- Front end of a servo motor: fixes it to the machine and carries the front bearing and shaft seal. Datum: centre of the mounting face, z rearward.
- Machine side, IEC 60072 FF115: 100 mm square, 95 j6 pilot 3 mm high, four M8 bolts with 16 mm washers on a 115 mm circle, put in from behind.
- Motor housing: face at z = 18, bore 90 mm, eight M4 threads at (±45.2, ±29.2) and (±29.2, ±45.2). An O-ring of 86.5 x 2 mm seals the bore.
- Bearing 6205 (52 x 15 mm) from z = 11.5, free to slide; its wave spring needs 2 mm in front.
- Shaft seal 35 x 7 mm, front at z = 1.5, pressed in from the front.
- The winding begins at z = 29.
- Loads: 734 N radial at the bearing, 15 Nm of torque.
- Screw heads stay below the mounting face. IP65. 3,000 a year.

The flange needs accurate seats on a body that is mostly ribs and pockets, so it is die-cast in A380 and machined only at its faces, seats and holes.

The 52 mm bearing bore steps down to the 35 mm seal bore at z = 9.5, and the spring lies on that step. Both bores and the 89.9 mm spigot are open to the rear, so one holding can turn them in line. The spigot's groove is 86.8 mm across: 1.6 mm of room for a 2 mm cord, a squeeze of 20 %.

A 3 mm web joins hub and rim, with eight ribs behind it to carry the 734 N. The hub ends at z = 27.5, clear of the winding.

The ears are 10 mm thick, with 16.6 mm seats for the washers. The M4 heads sit in side notches 5 mm deep, which leaves a 4 mm head 1 mm below the face. Torque loads each of these screws with only 15 / 0.0538 / 8 = 35 N.

CAD program (build123d, mm):

```python
"""Front flange."""

import functools
import math
from build123d import *

FRAME = 100
CHANNEL_WALL, CHANNEL_R, RIDGE_R = 32.3, 8.3, 1.2  # corner channels for the M8 mounting bolts
CAST_CHANNEL_WALL = 33.3  # in the castings; on the flange it leaves a wall beside the tie screws
MOUNT_PCD, MOUNT_D = 115, 9  # IEC 60072 FF115
PILOT_D, PILOT_H, PILOT_RELIEF_W, PILOT_RELIEF_D = 95, 3, 1.2, 94.4  # IEC 60072 FF115, j6
TIE_NEAR, TIE_FAR = 29.2, 45.2  # the eight tie screws
STOCK, LEAD_IN = 0.5, 0.5  # left on castings where they are machined; chamfer of bores and spigots
CORE_DRAFT, LEAD_CORES = 3, {3: (3, 7), 4: (3.9, 10.5)}  # mouth and depth of the cast leads for M3 and M4 holes
CLEAR = {3: 3.4, 4: 4.5, 5: 5.5}
FLANGE_L, EAR_T, EAR_R, FLANGE_INSET = 18, 10, 9, 0.3
BOLT_SEAT_D, FLANGE_CHANNEL_R = 16.6, 3  # an ISO 7089 M8 washer lies flat on the back of each ear
EAR_CORE_AT, EAR_CORE_W, EAR_CORE_ARC, EAR_CORE_DEPTH = 6.9, 2.2, 100, 5  # a curved core under the washer's inner side
RECESS_D, RECESS_FLOOR, RECESS_SLOPE = 82, 1.5, 0.5
NOTCH_W, NOTCH_DEPTH, NOTCH_STEP_W, NOTCH_STEP_DEPTH = 9, 5, 1.2, 7
FLANGE_WEB, FLANGE_POCKET_D, FLANGE_HUB_D, FLANGE_HUB_END = 4.5, 82.6, 58.6, 27.5
RIB_T, RIB_TOP, RIBS = 3, 15, 8
FLANGE_WEDGE, FLANGE_WEDGE_FLOOR, FLANGE_CORE = [(4, 48, 1.4), (24, 39.4, 1.4), (24, 48, 1.4)], 6, (28.2, 39.2)
SEAL_D = 35
FRONT_BEARING, FRONT_BEARING_AT = (25, 52, 15, 33.6), 11.5  # 6205: bore, outside, width, inner ring; it floats in the flange
SPRING_ROOM = 2
SEAT_D, SPIGOT_PLAY, SPIGOT_L, SPIGOT_BORE = 90, 0.1, 6, 82
RING_GROOVE_D = 86.8
RING_GROOVE_W = 2.65
SPRING_AT = FRONT_BEARING_AT - SPRING_ROOM
BASE = (Align.CENTER, Align.CENTER, Align.MIN)


def both_sides(*points):
    return [(side * x, y) for x, y in points for side in (1, -1)]


def four_ways(x, y):
    return both_sides((x, y), (x, -y))


def polar(radius, degrees):
    return radius * math.cos(math.radians(degrees)), radius * math.sin(math.radians(degrees))


def tan(degrees):
    return math.tan(math.radians(degrees))


SIDE_TIES, UPRIGHT_TIES = four_ways(TIE_FAR, TIE_NEAR), four_ways(TIE_NEAR, TIE_FAR)
TIES = SIDE_TIES + UPRIGHT_TIES
MOUNTS = [polar(MOUNT_PCD / 2, 45 + 90 * k) for k in range(4)]


def level(z):
    return Plane.XY.offset(z)


def half_section(*points):
    """A closed outline of (radius, z), to be revolved about z."""
    with BuildSketch(Plane.XZ) as sketch:
        Polygon(*points, align=None)
    return sketch.sketch


def plate(width, length, radius, z=0, at=(0, 0)):
    with BuildSketch(level(z)) as sketch:
        with Locations(at):
            RectangleRounded(width, length, radius)
    return sketch.sketch


def discs(diameter, places, z=0):
    with BuildSketch(level(z)) as sketch:
        with Locations(*places):
            Circle(diameter / 2)
    return sketch.sketch


def rounded(corners, plane=Plane.XY):
    """An outline of (x, y) or (x, y, radius) corners."""
    with BuildSketch(plane) as sketch:
        Polygon(*[c[:2] for c in corners], align=None)
        for corner in corners:
            if len(corner) > 2:
                fillet(sketch.vertices().sort_by_distance((*corner[:2], 0))[0], corner[2])
    return sketch.sketch


def drafted(sketch, height, angle, mode=Mode.ADD):
    """Extrudes along z, up or down by the sign of height, narrowing by the draft angle."""
    neutral = Plane(sketch.faces()[0].center(), z_dir=(0, 0, math.copysign(1, height)))
    prisms = [Solid.extrude(face, (0, 0, height)) for face in sketch.faces()]
    add([prism.draft([f for f in prism.faces() if abs(f.normal_at().Z) < 0.5], neutral, angle) for prism in prisms], mode=mode)


def bores(diameter, places, z0, z1):
    extrude(discs(diameter, places, z0), z1 - z0, mode=Mode.SUBTRACT)


def cored(size, places, z, way, depth=None):
    """Tapered leads, cast where a hole is drilled into a boss."""
    mouth, usual = LEAD_CORES[size]
    drafted(discs(mouth, places, z), way * (depth or usual), CORE_DRAFT, Mode.SUBTRACT)


def facing_up(places, z):
    return [Pos(x, y, z) for x, y in places]


def motor_section(z, wall=CHANNEL_WALL, inset=0, corner=None):
    """The square section with its four corner channels."""
    with BuildSketch(level(z)) as sketch:
        Rectangle(FRAME - 2 * inset, FRAME - 2 * inset)
        with Locations(*four_ways(wall + FRAME / 4, wall + FRAME / 4)):
            RectangleRounded(FRAME / 2, FRAME / 2, corner or CHANNEL_R - (wall - CHANNEL_WALL), mode=Mode.SUBTRACT)
        fillet([v for v in sketch.vertices() if max(abs(v.X), abs(v.Y)) > FRAME / 2 - inset - 0.01], RIDGE_R)
    return sketch.sketch


def spigot_profile(face, way):
    """(radius, z) of a turned spigot with its O-ring groove, from the joint face to its end."""
    r, root, start = (SEAT_D - SPIGOT_PLAY) / 2, RING_GROOVE_D / 2, (SPIGOT_L - RING_GROOVE_W) / 2
    steps = [(r, 0), (r, start), (root, start), (root, start + RING_GROOVE_W), (r, start + RING_GROOVE_W), (r, SPIGOT_L - LEAD_IN), (r - LEAD_IN, SPIGOT_L)]
    return [(radius, face + way * z) for radius, z in steps]


def turn_spigot(face, way):
    end, inner = face + way * SPIGOT_L, SPIGOT_BORE / 2 - 2
    revolve(half_section((FRAME, face), *spigot_profile(face, way), (inner, end), (inner, end + 2 * way), (FRAME, end + 2 * way)), Axis.Z, mode=Mode.SUBTRACT)


def cast_spigot(face, way):
    """The spigot as cast, with stock and draft."""
    r, end = SEAT_D / 2 + STOCK, face + way * (SPIGOT_L + STOCK)
    revolve(half_section((0, face), (r + 0.25, face), (r, end), (0, end)), Axis.Z)


def wedge_pockets(corners, z, turns):
    """Pockets that core out the thick places between the round seat and the square outside."""
    with BuildSketch(level(z)) as sketch:
        with PolarLocations(0, turns):
            add(rounded(corners))
        mirror(about=Plane.YZ)
    return sketch.sketch


def screw_notches():
    """The pockets of the eight tie screws, open to the flange's sides."""
    with BuildPart() as notch:
        with BuildSketch(level(-PILOT_H)) as slot:
            with Locations((TIE_FAR + NOTCH_W, TIE_NEAR)):
                SlotCenterToCenter(2 * NOTCH_W, NOTCH_W + 0.4)
        drafted(slot.sketch, PILOT_H + NOTCH_DEPTH, 3)
        drafted(plate(NOTCH_W, NOTCH_W - 0.6, 0.5, NOTCH_DEPTH, (FRAME / 2 - NOTCH_STEP_W + NOTCH_W / 2, TIE_NEAR)), NOTCH_STEP_DEPTH - NOTCH_DEPTH, 5)
        mirror(about=Plane.XZ)
    with PolarLocations(0, 4):
        add(notch.part, mode=Mode.SUBTRACT)


@functools.cache
def flange_casting():
    pilot, recess, hub = PILOT_D / 2 + STOCK, RECESS_D / 2, FLANGE_HUB_D / 2
    with BuildPart() as pocket:
        revolve(half_section((hub + 0.9, FLANGE_WEB), (FLANGE_POCKET_D / 2, FLANGE_WEB), (FLANGE_POCKET_D / 2 + 0.9, FLANGE_HUB_END + STOCK), (hub, FLANGE_HUB_END + STOCK)).rotate(Axis.Z, 180 / RIBS), Axis.Z)
        fillet(pocket.edges().group_by(Axis.Z)[0], 1)
        with BuildSketch(level(FLANGE_WEB - 1)) as ribs:
            with PolarLocations((hub + SPIGOT_BORE / 2) / 2, RIBS, 180 / RIBS):
                Rectangle(SPIGOT_BORE / 2 - hub + 5, RIB_T + 1)
        drafted(ribs.sketch, RIB_TOP - FLANGE_WEB + 1, 3, Mode.SUBTRACT)
    with BuildPart() as flange:
        drafted(plate(FRAME, FRAME, EAR_R, EAR_T), -EAR_T - STOCK, 1.5)
        drafted(motor_section(EAR_T, CAST_CHANNEL_WALL, FLANGE_INSET, FLANGE_CHANNEL_R), FLANGE_L + STOCK - EAR_T, 1.8)
        screw_notches()
        revolve(half_section((0, -STOCK), (pilot + 0.2, -STOCK), (pilot, -PILOT_H - STOCK), (0, -PILOT_H - STOCK)), Axis.Z)
        revolve(half_section((0, RECESS_FLOOR), (recess - RECESS_SLOPE, RECESS_FLOOR), (recess, -PILOT_H - STOCK), (0, -PILOT_H - STOCK)), Axis.Z, mode=Mode.SUBTRACT)
        cast_spigot(FLANGE_L + STOCK, 1)
        with Locations((0, 0, FLANGE_L)):
            Cylinder(hub + 2, FLANGE_HUB_END + STOCK - FLANGE_L, align=BASE)
        add(pocket.part, mode=Mode.SUBTRACT)
        drafted(wedge_pockets(FLANGE_WEDGE, FLANGE_L + STOCK, 4), FLANGE_WEDGE_FLOOR - FLANGE_L - STOCK, CORE_DRAFT, Mode.SUBTRACT)
        cored(4, TIES, FLANGE_L + STOCK, -1)
        cored(4, four_ways(*FLANGE_CORE) + four_ways(*FLANGE_CORE[::-1]), FLANGE_L + STOCK, -1, FLANGE_L + STOCK - FLANGE_WEDGE_FLOOR)
        seat, seal, shoulder = FRONT_BEARING[1] / 2 - STOCK, SEAL_D / 2 - STOCK, SPRING_AT + STOCK
        revolve(half_section((0, RECESS_FLOOR), (seal - 0.5, RECESS_FLOOR), (seal, shoulder), (seat - 0.7, shoulder), (seat, FLANGE_HUB_END + STOCK), (0, FLANGE_HUB_END + STOCK)), Axis.Z, mode=Mode.SUBTRACT)
        with Locations(*facing_up(MOUNTS, EAR_T)):
            Cone(BOLT_SEAT_D / 2, BOLT_SEAT_D / 2 + FLANGE_L * tan(1.8), FLANGE_L, align=BASE, mode=Mode.SUBTRACT)
        with BuildSketch(level(EAR_T)) as cores:
            with PolarLocations(MOUNT_PCD / 2, len(MOUNTS), 45):
                SlotArc(Edge.make_circle(EAR_CORE_AT, start_angle=180 - EAR_CORE_ARC / 2, end_angle=180 + EAR_CORE_ARC / 2), EAR_CORE_W)
        drafted(cores.sketch, -EAR_CORE_DEPTH, 5, Mode.SUBTRACT)
        drafted(discs(MOUNT_D - 2 * STOCK, MOUNTS, EAR_T), -EAR_T - STOCK, 3, Mode.SUBTRACT)
    return flange.part


def flange_bore():
    """(radius, z) of the bearing's and the seal's seats, from the rear; the wave spring lies on the step between them."""
    seat, seal = FRONT_BEARING[1] / 2, SEAL_D / 2
    return [(seat + LEAD_IN, FLANGE_HUB_END), (seat, FLANGE_HUB_END - LEAD_IN), (seat, SPRING_AT), (seal, SPRING_AT), (seal, RECESS_FLOOR + LEAD_IN), (seal + LEAD_IN, RECESS_FLOOR)]


def pilot_profile():
    """(radius, z) of the pilot, from its lead-in to the relief at its root."""
    pilot, relief = PILOT_D / 2, PILOT_RELIEF_D / 2
    return [(pilot - LEAD_IN, -PILOT_H), (pilot, LEAD_IN - PILOT_H), (pilot, -PILOT_RELIEF_W), (relief, -PILOT_RELIEF_W / 2), (relief, 0)]


with BuildPart() as flange:
    add(flange_casting())
    revolve(half_section(*pilot_profile(), (FRAME, 0), (FRAME, -2 * PILOT_H), (0, -2 * PILOT_H), (0, -PILOT_H)), Axis.Z, mode=Mode.SUBTRACT)
    turn_spigot(FLANGE_L, 1)
    revolve(half_section((0, FLANGE_HUB_END + 1), (FLANGE_HUB_D, FLANGE_HUB_END + 1), (FLANGE_HUB_D, FLANGE_HUB_END), *flange_bore(), (0, RECESS_FLOOR)), Axis.Z, mode=Mode.SUBTRACT)
    bores(MOUNT_D, MOUNTS, -1, EAR_T)
    bores(CLEAR[4], TIES, 0, FLANGE_L)

result = flange.part
```
